Each of a robot's two hands has a small fuse board on the back of its palm, live at 12 V and up to 42 A. Design the box for it. The hand swings about, so no lead may pull on its solder joint.

Datum: the board's middle, z up from the palm. The board is 68 x 13 x 1.6 mm, with 3.2 mm holes at (-20, 2) and (5, 2). It needs 2 mm below it and 6 mm above. A flat aluminium lid closes the box.

An 8 mm supply lead arrives from -y at x = 31. Two 4 mm finger leads leave on each long side, and a 3 mm bus lead at the -x end.

A camera, 12 mm high, stands from y = 7 upward between x = -27 and 13, its upright corners rounded by 4 mm. The palm's edge is at y = -8 from x = -31 to 17; beyond x = 17 it is free to y = -30. A fork's side stands at x = 36, for y above -2, in a notch of the palm that begins at y = -6. Screws may go into the palm.

Strain relief shapes this box: the lid has to grip every lead before it reaches the solder. Each lead lies in a round-bottomed slot that is shallower than the lead is thick, so the closed lid squeezes it.

The supply lead is the heaviest, so it gets its own ear, 23 mm wide, outside the box at x = 31, with a screw 7.5 mm to each side of the lead. Its slot is 0.94 of the diameter deep, which squeezes it by 6 percent over the ear's 10 mm. The finger leads' slots are at x = -31 and 17, where they just pass the camera's ends. The bus lead has its slot in the end wall. These five thin leads are held over only 1.2 mm of wall, so their slots are 0.8 of the diameter deep, 3.2 mm and 2.4 mm, which squeezes the leads by 0.8 and 0.6 mm. At 0.94 the squeeze would be 0.24 mm on a finger lead and 0.18 mm on the bus lead, and a slot 0.15 mm too deep with a lead 0.15 mm too thin would leave none; here the same errors leave 0.5 and 0.3 mm.

Room is short. Walls are 1.2 mm, the floor 1 mm, and the board has 0.2 mm of play. Along the camera I leave the wall out, since the camera's side closes the gap. The height of 10.6 mm is floor, spacer, board and the 6 mm above. A ledge supports the board's far end, and two screws pass through board and box into the palm.

PETG insulates, and solid printing suits the thin walls.

CAD program (OpenSCAD, mm):

```openscad
/* Hand box. z = 0 lies on the back of the palm. */

$fn = 96;
eps = 0.01;

CLEAR_3 = 3.4;
CAMERA_L = 40;
HAND_BOARD_L = 68;
HAND_BOARD_W = 13;
HAND_BOARD_H = 1.6;
HAND_BOARD_X = 7;
HAND_BOARD_HOLES = [[-20, 2], [5, 2]];
HAND_BOARD_SPACER = 2;
HAND_LID_SPACER = 6;
BOX_FLOOR = 1;
BOX_WALL = 1.2;
BOX_PLAY = 0.2;
BOX_SLOTS = [-31, 17];
BOX_BUS_Y = -4;
BOX_H = BOX_FLOOR + HAND_BOARD_SPACER + HAND_BOARD_H + HAND_LID_SPACER;
// the box's grip on the hand's lead
GRIP_AT = [31, -12];
GRIP_L = 23;
GRIP_W = 10;
GRIP_SCREWS = 15;
GRIP_SQUEEZE = 0.94;
THIN_SQUEEZE = 0.8;  // for the finger and bus leads, which only a thin wall grips
HAND_LEAD = 8;
BRANCH = 4;
SIGNAL = 3;

BOX_SCREWS = concat(HAND_BOARD_HOLES, [for (i = [-1, 1]) GRIP_AT + [i * GRIP_SCREWS / 2, 0]]);

rim = 2 * (BOX_PLAY + BOX_WALL);
inner = [HAND_BOARD_L + 2 * BOX_PLAY, HAND_BOARD_W + 2 * BOX_PLAY];

module rounded_rectangle(length, width, r) {
    offset(r) square([length - 2 * r, width - 2 * r], center = true);
}

// The part of the side that the camera closes.
module camera_side(overlap = 0) {
    translate([-HAND_BOARD_X - (CAMERA_L - 1) / 2, inner.y / 2 - overlap])
        square([CAMERA_L - 1, rim + overlap]);
}

// The hand board's box, with an ear for the lead's grip; the camera closes part of its side.
module box_outline() {
    difference() {
        union() {
            rounded_rectangle(HAND_BOARD_L + rim, HAND_BOARD_W + rim, 1.5);
            translate(GRIP_AT + [0, 0.5]) rounded_rectangle(GRIP_L, GRIP_W + 1, 1.5);
        }
        camera_side();
    }
}

// A slot whose depth is the squeeze times the lead's diameter; it runs along y, or along x with turn = 90.
module lead_slot(at, turn, d, length, squeeze) {
    r = (d + 0.2) / 2;
    translate([at.x, at.y, BOX_H])
        rotate([90, 0, turn])
            linear_extrude(length, center = true)
                hull()
                    for (i = [-1, 1])
                        translate([0, i * (squeeze * d - r)]) circle(r);
}

difference() {
    union() {
        linear_extrude(BOX_FLOOR) box_outline();
        linear_extrude(BOX_H)
            difference() {
                box_outline();
                square(inner, center = true);
                camera_side(eps);
            }
        // ledge under the board's end
        translate([HAND_BOARD_L / 2 - 1, -inner.y / 2 - eps, BOX_FLOOR - eps])
            cube([2, inner.y + 2 * eps, HAND_BOARD_SPACER + eps]);
    }
    lead_slot(GRIP_AT, 0, HAND_LEAD, GRIP_W + 1, GRIP_SQUEEZE);
    for (x = BOX_SLOTS)
        lead_slot([x, 0], 0, BRANCH, 2 * HAND_BOARD_W, THIN_SQUEEZE);
    lead_slot([-HAND_BOARD_L / 2, BOX_BUS_Y], 90, SIGNAL, 4 * BOX_WALL, THIN_SQUEEZE);
    for (p = BOX_SCREWS)
        translate([p.x, p.y, -eps]) cylinder(d = CLEAR_3, h = BOX_H + 2 * eps);
}
```
